- Cross frame in a drone's pod, just behind the camera bay. It keeps the pod's shape and ties shell, floor and keels together.
- Datum: centre line, and heights above ground. Its front face is 600 mm behind the nose.
- Pod outside at 560: 172 mm wide, from 135 to 296 high. At 640: 160 mm wide, from 137 to 283. Shell 1.2 mm.
- A floor 124 mm wide runs through at 159 to 162.
- Two 3 mm keels cross 47.5 mm either side of centre, from 152 to 159 high.
- An avionics shelf hooks in from behind with a tab 40 mm wide, at 238 to 241. It carries about 0.1 kg and must lift out. Its cleat is bonded to the frame's rear face, just below the tab.
- Power leads pass above the floor, cooling air below it.
- 200 a year.

This is a flat part with many slots that locate other parts, so I laser it from 3 mm birch plywood. The slots come out accurate enough to set floor and keels without a jig.

The outline is the shell's inner section less a bond line, cut off at 246.5 mm. One large opening from 159 to 232.5 mm passes the floor and the leads, and leaves a web of about 14 mm up each flank, which narrows to about 9 mm at the opening's lower corners, beside the floor. Below the floor, two slots 7 mm deep lap with the keels. A slot of 62 x 11 mm between them lets cooling air through.

The top bar is 14 mm high because the shelf's tab goes through its middle: the 3.2 mm slot leaves 5.4 mm of wood above and below. The slot is 0.4 mm wider than the tab, so that the shelf slides out by hand.

The part in build123d (millimetres):

```python
"""Middle frame, drawn lying flat: x runs across the pod from its centre line, y is the height above ground.
The rear face is z = 0 and the front face z = 3."""

import functools
import math
from bisect import bisect
from build123d import *

GLUE = 0.08
PLY = 3
DRAFT = 1.4  # the pod leans this many degrees from its parting
POD = [(0, 4, 193, 201, 197, 2), (6, 15, 186, 211, 198, 2.2), (25, 31, 175, 231, 201, 2.4), (60, 48, 161, 254, 204, 2.6),
       (110, 65, 147, 276, 209, 2.9), (170, 77, 140, 290, 213, 3.2), (240, 85, 137, 300, 216, 3.4), (320, 89, 136, 306, 218, 3.5),
       (400, 90, 135, 308, 219, 3.5), (480, 89, 135, 305, 217, 3.5), (560, 86, 135, 296, 213, 3.5), (640, 80, 137, 283, 208, 3.4),
       (720, 70, 144, 269, 205, 3), (790, 57, 155, 254, 204, 2.6), (850, 43, 167, 241, 204, 2.3), (885, 33, 173, 235, 204, 2.1),
       (905, 27.5, 176.5, 231.5, 204, 2), (960, 12, 192, 216, 204, 2)]
POD_WALL = 1.2
MIDDLE_FRAME = 600
FRAME_TOP, FRAME_WEB = 238, 14
SHELF_TAB = 40
FLOOR_Z = 159
FLOOR_HALF = 62
KEEL_X = 46
KEEL_LAP = 7
ROOT_X = 92
WING_Z = 258


def grown(face, by):
    return Face(face.outer_wire().offset_2d(by))


def between(rows, at):
    """The row at any place, on curves that never overshoot the given rows and round off toward the first."""
    places = [math.sqrt(r[0] - rows[0][0]) for r in rows]
    q = math.sqrt(max(at - rows[0][0], 0))
    k = min(bisect(places, q), len(rows) - 1) - 1
    step = places[k + 1] - places[k]
    t, out = (q - places[k]) / step, []
    for column in list(zip(*rows))[1:]:
        rates = [(column[i + 1] - column[i]) / (places[i + 1] - places[i]) for i in (max(k - 1, 0), k, min(k + 1, len(rows) - 2))]
        m, n = [2 * a * b / (a + b) if a * b > 0 else 0 for a, b in zip(rates, rates[1:])]
        out.append((1 - t) ** 2 * ((1 + 2 * t) * column[k] + t * step * m) + t * t * ((3 - 2 * t) * column[k + 1] + (t - 1) * step * n))
    return out


def stations(start, end, step):
    """Places for the sections of a loft, close together at its round end."""
    out = [0]
    while out[-1] < end - start:
        out.append(out[-1] + min(step, 1.5 + 0.5 * out[-1]))
    return [start + s * (end - start) / out[-1] for s in out]


def hull_point(rows, y, turn):
    half, low, high, mid, n = between(rows, y)
    c, s = math.cos(turn), math.sin(turn)
    r = (abs(c) ** n + abs(s) ** n) ** (-1 / n) * (1 - math.radians(DRAFT) * abs(c * s) * min(n - 2, 1))
    return Vector(half * r * c, y, mid + (high - mid if s > 0 else mid - low) * r * s)


def hull_normal(rows, y, turn):
    along = hull_point(rows, y + 0.2, turn) - hull_point(rows, max(y - 0.2, rows[0][0]), turn)
    return along.cross(hull_point(rows, y, turn + 0.01) - hull_point(rows, y, turn - 0.01)).normalized()


def hull(rows, inset, step, seam=180):
    """A smooth body along y through the rows, or the room that lies inset inside it."""
    rings, turns = [], [math.radians(seam + 9 * k) for k in range(40)]
    places = stations(rows[0][0], rows[-1][0], step)
    for y in places:
        points = [hull_point(rows, y, t) - hull_normal(rows, y, t) * inset for t in turns]
        if y in (places[0], places[-1]):
            points = [Vector(p.X, y + inset, p.Z) for p in points]
        rings.append(Wire([Edge.make_spline(points, periodic=True, parameters=list(range(41)))]))
    return Solid.make_loft(rings)


@functools.cache
def pod_hull(inset=0.0):
    return hull(POD, inset, 22)


SLOT = PLY + 2 * GLUE


def cut_across(body, y):
    """The section of a body at y, laid flat with z upward."""
    plane = Plane.XZ.offset(-y)
    return plane.to_local_coords((body & Face.make_rect(400, 800, plane)).face())


def pod_section(y, thick=PLY):
    """The largest outline that a plate from y aft can have in the pod."""
    return cut_across(pod_hull(POD_WALL + GLUE), y if y < 400 else y + thick)


def band(low, high):
    """In a sketch: keeps what lies between two heights."""
    with Locations((0, (low + high) / 2)):
        Rectangle(400, high - low, mode=Mode.INTERSECT)


def open_frame(y, top):
    """A frame that the floor passes through, lapped with the keels."""
    outline = pod_section(y)
    with BuildSketch() as window:
        add(grown(outline, -FRAME_WEB))
        with Locations((0, FLOOR_Z + 20)):
            Rectangle(2 * FLOOR_HALF + 0.4, 40)
        band(FLOOR_Z, top - FRAME_WEB)
    with BuildPart() as frame:
        with BuildSketch():
            add(outline)
            band(100, top)
            add(window.sketch, mode=Mode.SUBTRACT)
            with Locations((0, FLOOR_Z)), GridLocations(2 * KEEL_X + PLY, 0, 2, 1):
                Rectangle(SLOT, 2 * KEEL_LAP, mode=Mode.SUBTRACT)
            with Locations((0, WING_Z + 10)), GridLocations(2 * (ROOT_WALL - GLUE) + 10, 0, 2, 1):
                Rectangle(10, 40, mode=Mode.SUBTRACT)
        extrude(amount=PLY)
    return frame.part


ROOT_WALL = ROOT_X - POD_WALL - GLUE - PLY

with BuildPart() as frame:
    add(open_frame(MIDDLE_FRAME, FRAME_TOP + (PLY + FRAME_WEB) / 2))
    with BuildSketch():
        with Locations((0, FLOOR_Z - 10.5)):
            SlotOverall(62, 11)  # cooling air passes under the floor
        with Locations((0, FRAME_TOP + PLY / 2)):
            Rectangle(SHELF_TAB + 0.4, PLY + 0.2)
    extrude(amount=PLY, mode=Mode.SUBTRACT)

result = frame.part
```
